This gear turns a reducer's rotation into travel along a rack of module 1.5 and 20 degrees. The reducer's shaft is 14 mm in diameter and 30 mm long, with a 5 mm key whose top is 9 mm from the axis, and ends at a shoulder of 17 mm, the datum. The rack's pitch line runs 15 mm from the axis, and its teeth lie 20 to 35 mm from the shoulder; at 35 mm is a floor where dross collects, so 3 mm above it must stay free. The teeth push 250 N in service and 380 N at a stall, at 64 rpm, reversing often, in abrasive dust; 900 are needed a year.

A pitch radius of 15 mm at module 1.5 means 20 teeth. The floor sets the length: 31 mm from the shoulder leaves 4 mm free below. The toothed part takes the last 13 mm, of which 11 mm meet the rack. At a stall the root stress is 380/(11 x 1.5 x 0.32), about 72 MPa, so C45 is ample. The teeth alone are hardened, against the dust.

Blank and bore are turned in one holding, so the teeth run true to the shaft. Then the keyway is broached and the teeth are hobbed. The hub is 26 mm across, just under the 26.25 mm root circle, so the hob runs out over it freely.

The keyway reaches 9.3 mm from the axis, 0.3 mm above the key. Two M5 grub screws in the middle of the hub, one on the key and one at a right angle to it, keep the gear from sliding down.

The part in CadQuery (millimetres):

```python
"""Pinion. It stands on its toothed end at z = 0; the shaft's shoulder, the datum, is at z = 31."""

import math
import cadquery as cq

MODULE, PRESSURE_ANGLE, BACKLASH = 1.5, 20, 0.1
TOOTH_PITCH = math.pi * MODULE
PINION_TEETH, PINION_FACE, PINION_L, HUB_D, GRUB_Z = 20, 13, 31, 26, 22
PITCH_R = MODULE * PINION_TEETH / 2
DRIVE_SHAFT = 14
KEY_W = 5
KEYWAY_TOP = 9.3
GRUB_D, GRUB_DEPTH = 5, (HUB_D - DRIVE_SHAFT) / 2 + 1

PINION_BLANK = [(DRIVE_SHAFT / 2, 0), (PITCH_R + MODULE, 0), (PITCH_R + MODULE, PINION_FACE), (HUB_D / 2, PINION_FACE), (HUB_D / 2, PINION_L - 0.5),
                (HUB_D / 2 - 0.5, PINION_L), (DRIVE_SHAFT / 2 + 0.5, PINION_L), (DRIVE_SHAFT / 2, PINION_L - 0.5)]

angle = math.radians(PRESSURE_ANGLE)
base, root, tip = PITCH_R * math.cos(angle), PITCH_R - 1.25 * MODULE, PITCH_R + MODULE + 0.2


def flank(r):
    roll = math.acos(min(base / r, 1))
    turn = (TOOTH_PITCH / 2 + BACKLASH) / 2 / PITCH_R - (math.tan(angle) - angle) + math.tan(roll) - roll
    return r * math.cos(turn), r * math.sin(turn)


involute = [flank(base + (tip - base) * k / 5) for k in range(6)]
mirrored = [(x, -y) for x, y in reversed(involute)]

gap = (
    cq.Workplane("XY")
    .moveTo(*flank(root))
    .lineTo(*involute[0])
    .spline(involute[1:], includeCurrent=True)
    .lineTo(*mirrored[0])
    .spline(mirrored[1:], includeCurrent=True)
    .lineTo(flank(root)[0], -flank(root)[1])
    .close()
    .extrude(PINION_FACE)
)
gaps = (
    cq.Workplane("XY")
    .polarArray(0, 180 / PINION_TEETH, 360, PINION_TEETH)
    .eachpoint(lambda loc: gap.val().moved(loc))
)
keyway = cq.Workplane("XY").box(KEYWAY_TOP, KEY_W, PINION_L, centered=(False, True, False))
grub_x = cq.Workplane("ZY", origin=(HUB_D / 2, 0, GRUB_Z)).circle(GRUB_D / 2).extrude(GRUB_DEPTH)
grub_y = cq.Workplane("XZ", origin=(0, HUB_D / 2, GRUB_Z)).circle(GRUB_D / 2).extrude(GRUB_DEPTH)

result = (
    cq.Workplane("XZ")
    .polyline(PINION_BLANK)
    .close()
    .revolve(360, (0, 0, 0), (0, 1, 0))
    .cut(gaps)
    .cut(keyway)
    .cut(grub_x)
    .cut(grub_y)
)
```
